- Grip body of a hand-held pipette, at most 28 mm wide; it carries plunger, counter and ejector.
- Datum (mm): plunger axis, heights from the lower rim, X forward.
- Tip cone: M18 x 1, heights 10 to 17.
- Nut: 15.7 flange, 3 thick, with 2.7 wide side slots; rises to a stop at 55.5, slides 18.5 down, never turns.
- Counter rings: 17.4 across, 58 to 81.3, inserted from the front; a 5.8 spindle runs through.
- Pinion pin: 1.5 at (10.2, 5.4).
- Ejector rod: 2.5 at (12, -4).
- Lock barrel: M18 x 1, 83.5 to 90.5.
- Stop sleeve (30 N) and ejector button (25 N) land at 83.5.
- Ejector sleeve: 18.7 across, front lug to X 14.6, reaches up to 7.5.
- Hood: covers the front above 37; snap tabs at Y ±7.3, 47 to 53.
- Steam at 121 °C, 70% ethanol; 50,000 a year.

The nut's guide, its stop and both threads sit in one body. Two half shells would put a joint through both threads, the nut's guide and its stop.

It is injection moulded in PP, which stands the steam and the ethanol. The front is open from 58 to 81.5 mm, so the counter rings slide in sideways.

Two ribs, 2.4 mm wide, run in the nut's slots. They are 23 mm long, because 18.5 mm of travel plus the 3 mm flange needs 21.5 mm. Tapered ends below them lead the nut in.

The guide bore has 0.6° of draft for its long core and narrows to 16 mm at the stop, which leaves the nut 0.15 mm a side at rest. The stop is a floor about 2.4 mm thick with a 6.2 mm hole: the spindle's corners pass and the nut does not. A deck about 1.9 mm thick takes the sleeve and the button.

The pin's hole is 1.45 mm, a press fit. Outside, the grip is 24 mm wide.

The model, in CadQuery:

```python
"""Handle."""

import cadquery as cq
from math import cos, radians, sin, sqrt, tan

DRAFT = 0.6
WALL = 1.6
HALF, REAR, LOW_FRONT, FRONT, FULLNESS, RIM_EDGE = 12, -11.5, 16.7, 21.7, (0.75, 0.85), 0.7
BULGE = [(38, LOW_FRONT), (42.5, 19), (46, 20.6), (49, 21.4), (53, FRONT)]  # height, front
HOOK_Z = 104
HOOK_R = 10.5
HOOK = [(0, 12, 12, 0.55), (20, 11.95, 11.3, 0.55), (40, 11.8, 9.3, 0.56), (60, 11.5, 6.5, 0.58),  # angle, half width, depth of the underside, its bluntness
        (80, 11.1, 4.3, 0.6), (100, 10.4, 3.2, 0.62), (120, 9.3, 2.5, 0.62), (138, 7.9, 2, 0.62), (153, 6.1, 1.7, 0.62), (165, 4, 1.5, 0.62), (173, 1.8, 1.4, 0.62)]
SEAM_X = 15
POCKET_X = 8.2
HEAD_TOP = 122
LABEL_W, LABEL_DEPTH, LABEL_Z = 5.5, 0.7, (2.5, 46.5)
TAB_Y = 7.3
LEDGE_X = 11.5
BODY_THREAD = 18
THREAD_L = 7
MOUTH_Z, STOP_Z, FLOOR_Z, CEILING_Z, DECK_Z, SHOULDER_Z = 10, 55.5, 58, 81.5, 83.5, 110.5
GUIDE_D, RIB_W, RIB_R, RIB_L, BOSS_R, CHAMBER_R, CHAMBER_Y, PASSAGE_D = 16, 2.4, 6, 23, 10.3, 9, 9.75, 6.2
ROD_AT = (12, -4)
ROD_D = 2.5
BARREL_D = 20.5
RING_GEAR = (20, 0, 7.1, 8.7)
RING_R = RING_GEAR[3]
CENTRES = 11.5
PIN_ANGLE = 28
PIN_D = 1.5


def polar(r, angle):
    return r * cos(radians(angle)), r * sin(radians(angle))


def lean(length):
    return length * tan(radians(DRAFT))


PIN_AT = polar(CENTRES, PIN_ANGLE)


def outline(*corners):
    """A closed outline through corners, seen along Y."""
    return cq.Workplane("XZ").polyline(corners).close()


def both_sides(*half):
    """Corners on the +Y side, from left to right, with their mirror images."""
    return [*((x, -y) for x, y in half if y), *reversed(half)]


def flared(plane, width, height, length):
    """A rectangular block that widens with draft away from its plane."""
    return (
        plane.rect(width, height)
        .workplane(offset=length)
        .rect(width + 2 * lean(length), height + 2 * lean(length))
        .loft(ruled=True)
    )


def peg(d, start, end):
    """A round of diameter d at the height start, with draft toward the height end."""
    return cq.Solid.makeCone(d / 2, d / 2 - lean(end - start), end - start, cq.Vector(0, 0, start))


def egg(front, z, inset=0, half=HALF, back=HALF, blunt=0.55):
    """The grip's section: round behind, full in front."""
    x, w = REAR + back, half - inset
    quarters = [
        cq.Edge.makeBezier([
            cq.Vector(x, y, z),
            cq.Vector(x + along * (end - x), y, z),
            cq.Vector(end, out * y, z),
            cq.Vector(end, 0, z),
        ])
        for end, (along, out), side in ((front - inset, FULLNESS, -w), (REAR + inset, (blunt, blunt), w))
        for y in (side, -side)
    ]
    return cq.Wire.assembleEdges(quarters)


def grip():
    """The outer form of handle, hood and window; at the top it bends over into the hook."""
    bend = cq.Vector(REAR - HOOK_R, 0, HOOK_Z), cq.Vector(REAR - HOOK_R, -1, HOOK_Z)
    low = cq.Solid.extrudeLinear(egg(LOW_FRONT, 0), [], cq.Vector(0, 0, BULGE[0][0]))
    bulge = cq.Solid.makeLoft([egg(front, z) for z, front in BULGE])
    high = cq.Solid.extrudeLinear(egg(FRONT, BULGE[-1][0]), [], cq.Vector(0, 0, HOOK_Z - BULGE[-1][0]))
    hook = cq.Solid.makeLoft([egg(FRONT, HOOK_Z, 0, *size).rotate(*bend, angle) for angle, *size in HOOK])
    return cq.Workplane(obj=low).union(bulge).union(high).union(hook)


def hood_side():
    """All that lies on the hood's side of the seam, seen along Y."""
    return (
        cq.Workplane("XZ")
        .moveTo(-18, 112.4)
        .lineTo(-13.5, 110)
        .spline([(-8, 107), (0, 101.8), (7, 96.9), (11.5, 93.7), (14.2, 90.2), (SEAM_X, 85)], includeCurrent=True)
        .lineTo(SEAM_X, 48)
        .spline([(14.4, 43), (13, 39)], includeCurrent=True)
        .lineTo(19, 37.4)
        .lineTo(40, 37.4)
        .lineTo(40, 160)
        .lineTo(-80, 160)
        .lineTo(-80, 95)
        .lineTo(-25, 95)
        .close()
    )


def barrel_seat():
    """The barrel's thread, room for its fingers, and the ledge under its flange"""
    thread_top, ledge, r, flange = DECK_Z + THREAD_L, SHOULDER_Z - 0.05, BODY_THREAD / 2, BARREL_D / 2 + 0.1
    return outline(
        (0, DECK_Z), (r, DECK_Z), (r, thread_top), (r + 0.25, thread_top), (r + 0.25 + lean(ledge - thread_top), ledge), (flange, ledge),
        (flange + lean(HEAD_TOP - ledge), HEAD_TOP), (0, HEAD_TOP),
    ).revolve(360, (0, 0, 0), (0, 1, 0))


def head_room():
    """The barrel's seat and the ejector button's pocket, through hood and handle"""
    thread_top, top = DECK_Z + THREAD_L, HEAD_TOP
    room = cq.Solid.makeLoft([egg(FRONT, DECK_Z, WALL + lean(100 - DECK_Z)), egg(FRONT, top, WALL - lean(top - 100))])
    front = outline((POCKET_X + lean(top - DECK_Z), DECK_Z), (30, DECK_Z), (30, top), (POCKET_X, top)).extrude(20, both=True)
    return (
        cq.Workplane(obj=room)
        .intersect(front)
        .cut(peg(2 * BOSS_R, DECK_Z, thread_top))
        .union(flared(cq.Workplane("XY", origin=(6, 0, thread_top)), 12, 13.5, top - thread_top))
        .union(barrel_seat())
    )


def channel():
    """The ejector rod's way up the handle; the hood's tabs catch behind its two ledges"""
    r = BOSS_R - 0.1
    y = sqrt(r**2 - 6.8**2)
    return (
        cq.Workplane("XY", origin=(0, 0, MOUTH_Z))
        .polyline(both_sides((6.8, y), (6.8, 9.9), (8.5, 9.7), (LEDGE_X, 8.8), (LEDGE_X, 7.3), (12.8, 7.3), (14.3, 4.9), (14.7, 0)))
        .threePointArc((r, 0), (6.8, -y))
        .close()
        .extrude(STOP_Z - MOUTH_Z, taper=DRAFT)
    )


def tab_pocket():
    plane = cq.Workplane("YZ", origin=(LEDGE_X - 0.7, 0, (39.5 + STOP_Z) / 2))
    return flared(plane, 2 * TAB_Y + 0.15, STOP_Z - 39.5, 6)


def counter_room():
    room = (
        cq.Workplane("XY", origin=(0, 0, FLOOR_Z - 1))
        .polyline(both_sides((0, CHAMBER_R), (8, CHAMBER_Y), (20, CHAMBER_Y + lean(12))))
        .threePointArc((-CHAMBER_R, 0), (0, -CHAMBER_R))
        .close()
        .extrude(DECK_Z - FLOOR_Z)
    )
    inner, outer, low, high = RING_R + 0.12, CHAMBER_R + 1, FLOOR_Z - 1, FLOOR_Z + 1.2
    cradle = (  # cradle for the units ring's foot
        cq.Workplane("YZ")
        .polyline([(inner, low), (outer, low), (outer, high), (inner, high)])
        .close()
        .revolve(180, (0, 0, 0), (0, 1, 0))
    )
    span = outline((-10, FLOOR_Z), (20, FLOOR_Z - lean(30)), (20, CEILING_Z + lean(30)), (-10, CEILING_Z)).extrude(20, both=True)
    return room.cut(cradle).intersect(span)


r, thread_top = BODY_THREAD / 2, MOUTH_Z + THREAD_L + 1
handle = grip().cut(hood_side().extrude(20, both=True))

# mouth for the sleeve, with a notch each side and a rounded rim
handle = handle.cut(outline((-7.2, -0.5), (-4.8, 1.4), (5.6, 1.4), (8, -0.5)).extrude(20, both=True))
handle = handle.edges("|Y").filter(lambda e: e.Center().z < 2 and e.Center().x > -6).fillet(2.5)
handle = handle.edges("not |Y").filter(lambda e: e.Center().z < 2).fillet(RIM_EDGE)
handle = handle.cut(cq.Solid.makeLoft([egg(LOW_FRONT + 0.35, z, WALL + lean(z)) for z in (0, MOUTH_Z)]))

for side in (1, -1):  # label panels
    handle = handle.cut(
        cq.Workplane("XZ", origin=(0, side * (HALF - LABEL_DEPTH), sum(LABEL_Z) / 2))
        .rect(LABEL_W, LABEL_Z[1] - LABEL_Z[0])
        .extrude(-side)
        .edges("|Y")
        .fillet(0.6)
    )

# cone's thread, nut's guide with its two ribs, fixed stop
handle = handle.cut(cq.Workplane("XY", origin=(0, 0, MOUTH_Z)).circle(r).extrude(thread_top - MOUTH_Z))
handle = handle.cut(peg(GUIDE_D + 2 * lean(STOP_Z - thread_top), thread_top, STOP_Z))
rib_depth = r + 0.5 - RIB_R
draft = 2 * lean(RIB_L)
lead_in = draft + 2 * 2 * tan(radians(18))  # lead-in for the nut
for side in (1, -1):
    handle = handle.union(
        cq.Workplane("XY", origin=(0, side * (RIB_R + rib_depth / 2), STOP_Z))
        .rect(RIB_W, rib_depth)
        .workplane(offset=-RIB_L)
        .rect(RIB_W - draft, rib_depth - draft)
        .workplane(offset=-2)
        .rect(RIB_W - lead_in, rib_depth - lead_in)
        .loft(ruled=True)
    )

for room in (channel(), tab_pocket(), counter_room(), head_room()):
    handle = handle.cut(room)
for d, at in ((PASSAGE_D, (0, 0)), (ROD_D + 0.25, ROD_AT), (PIN_D - 0.05, PIN_AT)):
    handle = handle.cut(cq.Workplane("XY", origin=(*at, STOP_Z)).circle(d / 2).extrude(DECK_Z - STOP_Z))

result = handle
```
